- Inner half of a door handle: clamps the door, guides two rods, carries a sheet case and closes off the lock from the cabinet. It must also earth the handle to the painted door.
- Datum: turning axis, on this part's face against the door; depths into the cabinet.
- Cutout: 110 x 25 mm, centred 30 below, in a door 1 to 2.15 mm thick with its paint. Depths of housing, lock and pinion are given for 0.9 mm; a thicker door takes the difference off them.
- Handle housing: 7.2 mm pegs, 3.1 deep, round M4 screws at 21 above, 21 and 81 below; bearing boss 17.4 mm in diameter, 5.9 deep; round it the floor of a well, 23 mm in diameter, 0.7 deep.
- Pinion: on the turning axis, its 14 mm hub against the boss; 23.6 mm over the teeth, which begin 10 deep.
- Lock: radius 10 at 60 below, 9.8 deep, with a strip 12 wide and 3 deep from 33 to 73 below, but 4.6 deep from 48 below down to the lock, where a lip rises as the key turns; it swings out through the door. A 5 mm foam seal surrounds it.
- Rods: 14 mm deep on edge, front edges 4.1 deep, inner faces 9 from the centre line. One steps out to 14 beside the lock.
- Case: 1.2 mm steel, two 6.7 mm holes at 21 above and below, seats 16.4 deep, back 18.4 deep, where the cup ends; never taken off.
- 50,000 a year.

A zinc die casting makes flange, guides, sleeves and cup in one piece, without slides. It is black passivated, not painted, so it conducts; four small points on its face bite through the door's paint.

The flange is 118 x 28 mm, so it overlaps the cutout by 4 mm at the ends and 1.5 mm at the sides. Sockets of 7.6 mm take the pegs.

Spines 17.6 mm wide stand between the rods with 0.2 mm of play on each side. The cup over the lock has a radius of 13 mm and clears the stepped rod by 1 mm. A rebate 2.7 mm deep holds the foam seal.

Two sleeves carry the case. Each ends in a hollow rivet, 6.6 mm outside and 4.5 mm inside, spun over to an 8.4 mm head. The screws pass through them, so no separate fasteners hold the case. Hollows in the spines leave 2 mm at their sides, but the long one for the lock's strip leaves 1.3 mm. Elsewhere walls run from 0.9 mm, between the seal's rebate and the lowest socket, to 6.9 mm, where the spines are solid beside the sleeves. Zinc fills both, but the solid places may hold pores; no thread is cut there.

The part in CadQuery (millimetres):

```python
"""Rear cover, drawn with its rivets already spun over.

Y points up and Z out of the door. The origin is on the turning axis, at the door's front,
0.9 mm in front of this part's face against the door.
"""

import math

import cadquery as cq

DRAFT, PLAY, ROOT_FILLET = 2, 0.2, 0.4
COAT_PLAY = 0.4  # at powder-coated faces, which grow by 0.07 each
CUTOUT_Y = -30
DOOR_MIN = 1
SPIGOT = DOOR_MIN - 0.1  # shorter than any door is thick, so that the cover clamps the door
WELL_R = 12
WELL_BACK = -1.6
POCKET_W = 16
LOCK_POCKET_R = 10.7
OPENING_Y = -32
STEP_Y = -70
BEARING_R = 8.7
CASE_YS = (21, -21)
LOW_SCREW_Y = -81
PEG_R = 3.6
PEG_Z = -4
SCREW_YS = (*CASE_YS, LOW_SCREW_Y)
SEAL_W = 3
SEAL_REBATE = 2.7
LOCK_Y = -60
OVERLAP = 2.4
ROD_W = 14
ROD_X = 9
ROD_Z = -12
CASE_T = 1.21
CASE_Z = -19.3
SEAT_H = 2
CLEAR_D = 4.5
RIVET_D, RIVET_HEAD_D, RIVET_HEAD_H = 6.6, 8.4, 0.6  # hollow rivets on the cover's sleeves
SEAT_Z = CASE_Z + SEAT_H
CUP_R = 13
COVER_T, COVER_W, COVER_L, BULGE_W, BULGE_L, BED_W, SPINE_Z, SLEEVE_R = 2, 28, 118, 31, 20, 24.4, -7.8, 5.3
SPINE_YS, HOLLOW_YS = [(5.5, 27.5), (-5.5, -75.4)], [(11.5, 18.5), (-11.5, -18.5)]


def band(width, y0, y1, start, end, radius=0.8, draft=DRAFT):
    """A rounded rectangle on the centre line, from Z = start down to Z = end, narrowing by the draft."""
    outline = cq.Sketch().rect(width, abs(y1 - y0)).vertices().fillet(radius)
    plane = cq.Plane(origin=(0, (y0 + y1) / 2, start), xDir=(1, 0, 0), normal=(0, 0, -1))
    return cq.Workplane(plane).placeSketch(outline).extrude(start - end, taper=draft)


def disc(radius, y, start, end, draft=DRAFT):
    """A round on the centre line, from Z = start down to Z = end, narrowing by the draft."""
    depth = start - end
    end_radius = radius - depth * math.tan(math.radians(draft))
    cone = cq.Solid.makeCone(radius, end_radius, depth, cq.Vector(0, y, start), cq.Vector(0, 0, -1))
    return cq.Workplane(obj=cone)


def is_root(edge, solid, z):
    """Tells whether this edge is a level inside corner at this height."""
    if any(abs(edge.positionAt(t).z - z) > 0.01 for t in (0, 0.5, 1)):
        return False
    middle, up = edge.positionAt(0.5), cq.Vector(0, 0, 0.05)
    side = edge.tangentAt(0.5).cross(up)
    # three of the four quarters round an inside corner are solid
    return sum(solid.isInside(middle + side * i + up * j) for i in (-1, 1) for j in (-1, 1)) == 3


def round_roots(body, *levels, radius=ROOT_FILLET):
    """Rounds the inside corners that lie at these heights."""
    for z in levels:
        solid = body.solids().val()
        body = body.edges().filter(lambda edge: is_root(edge, solid, z)).fillet(radius)
    return body


def turned(*profile):
    """A solid round Z from its (radius, z) outline."""
    return cq.Workplane("XZ").polyline(profile).close().revolve(360, (0, 0, 0), (0, 1, 0))


def lock_opening(grow, start, end):
    """An outline round the hole in the housing's floor through which the lock swings, as a solid."""
    slot = band(POCKET_W - 0.3 + 2 * grow, OPENING_Y + grow, STEP_Y - OVERLAP - 0.8 - grow, start, end, 0.8 + grow)
    # turned so that the seam of the round lies inside the slot
    lock = disc(LOCK_POCKET_R - 0.1 + grow, LOCK_Y, start, end).rotate((0, LOCK_Y, 0), (0, LOCK_Y, 1), 90)
    return slot.union(lock)


def rear_cover(rivet):
    """The base of the rod drive, with this rivet on each sleeve."""
    plate_z, bed_z, fence_w = -SPIGOT - COVER_T, ROD_Z + ROD_W / 2 + PLAY, 2 * (ROD_X - PLAY)
    top, bottom = CUTOUT_Y + COVER_L / 2, CUTOUT_Y - COVER_L / 2

    # flange that clamps the door all round the cutout
    cover = band(COVER_W, top, bottom, -SPIGOT, plate_z, 3)
    cover = cover.union(band(BULGE_W, LOCK_Y + BULGE_L / 2, LOCK_Y - BULGE_L / 2, -SPIGOT, plate_z))

    # bed for the rods' front edges and for the lock seal
    bed = band(BED_W, top - 0.6, bottom + 0.6, plate_z, bed_z, 2)
    cover = cover.union(bed.union(lock_opening(SEAL_W + 1.4, plate_z, bed_z)))

    # spines between the rods, and the seat of the lowest screw
    for ends in SPINE_YS:
        cover = cover.union(band(fence_w, *ends, bed_z, SPINE_Z, 1, 1))
    cover = cover.union(band(2 * SLEEVE_R, LOCK_Y, LOW_SCREW_Y - SLEEVE_R, bed_z, SPINE_Z, SLEEVE_R - 1, 1))

    # cup over the lock
    cover = cover.union(disc(CUP_R, LOCK_Y, bed_z, CASE_Z, 1))
    cover = cover.edges("<Z").fillet(COVER_T)

    # room for the lock
    cover = cover.cut(disc(LOCK_POCKET_R - 0.1 - PLAY, LOCK_Y, -SPIGOT, CASE_Z + COVER_T, 1.5))

    # hollows of the spines
    hollow_z = SPINE_Z + COVER_T
    for ends, y in zip(HOLLOW_YS, CASE_YS):
        hollow = band(fence_w - 2 * COVER_T, *ends, -SPIGOT, hollow_z)
        cover = cover.cut(hollow.cut(disc(SLEEVE_R, y, -SPIGOT, hollow_z, -DRAFT)))
    cover = cover.cut(
        band(
            POCKET_W - 0.3 - 2 * PLAY,
            OPENING_Y - PLAY,
            STEP_Y - OVERLAP - 0.8 + PLAY,
            -SPIGOT,
            hollow_z,
            0.8 - PLAY,
        )
    )

    # rebate for the lock seal
    cover = cover.cut(lock_opening(SEAL_W + 0.1, -SPIGOT, -SPIGOT - SEAL_REBATE))

    # sleeves that carry the case
    for y in CASE_YS:
        cover = cover.union(disc(SLEEVE_R, y, SPINE_Z, SEAT_Z, 1.5))

    for y in SCREW_YS:
        # sockets for the housing's pegs
        cover = cover.cut(disc(PEG_R + PLAY, y, -SPIGOT, PEG_Z - PLAY))
        # holes for the screws
        cover = cover.cut(disc(CLEAR_D / 2 + 0.25, y, PEG_Z - PLAY, SEAT_Z, 1))

    # room for the well and the bearing boss
    for radius, depth in ((WELL_R - 0.3, WELL_BACK - 0.4), (BEARING_R + COAT_PLAY, SPINE_Z)):
        cover = cover.cut(disc(radius, 0, -SPIGOT, depth, 1.5))

    cover = round_roots(
        cover, CASE_Z + COVER_T, SPINE_Z, SPINE_Z + COVER_T, bed_z, -SPIGOT - SEAL_REBATE, PEG_Z - PLAY
    )

    for y in CASE_YS:
        cover = cover.union(rivet.translate((0, y, SEAT_Z)))

    # earthing points, which bite through the door's paint
    for x in (COVER_W / 2 - 0.7, 0.7 - COVER_W / 2):
        for y in CASE_YS:
            point = cq.Solid.makeCone(0.6, 0.2, 0.3, cq.Vector(x, y, -SPIGOT))
            cover = cover.union(cq.Workplane(obj=point))
    return cover


bore, shank, head, end = CLEAR_D / 2, RIVET_D / 2, RIVET_HEAD_D / 2, -CASE_T - RIVET_HEAD_H

result = rear_cover(turned((bore, 0), (bore, end), (head, end), (head, -CASE_T), (shank, -CASE_T), (shank, 0)))
```
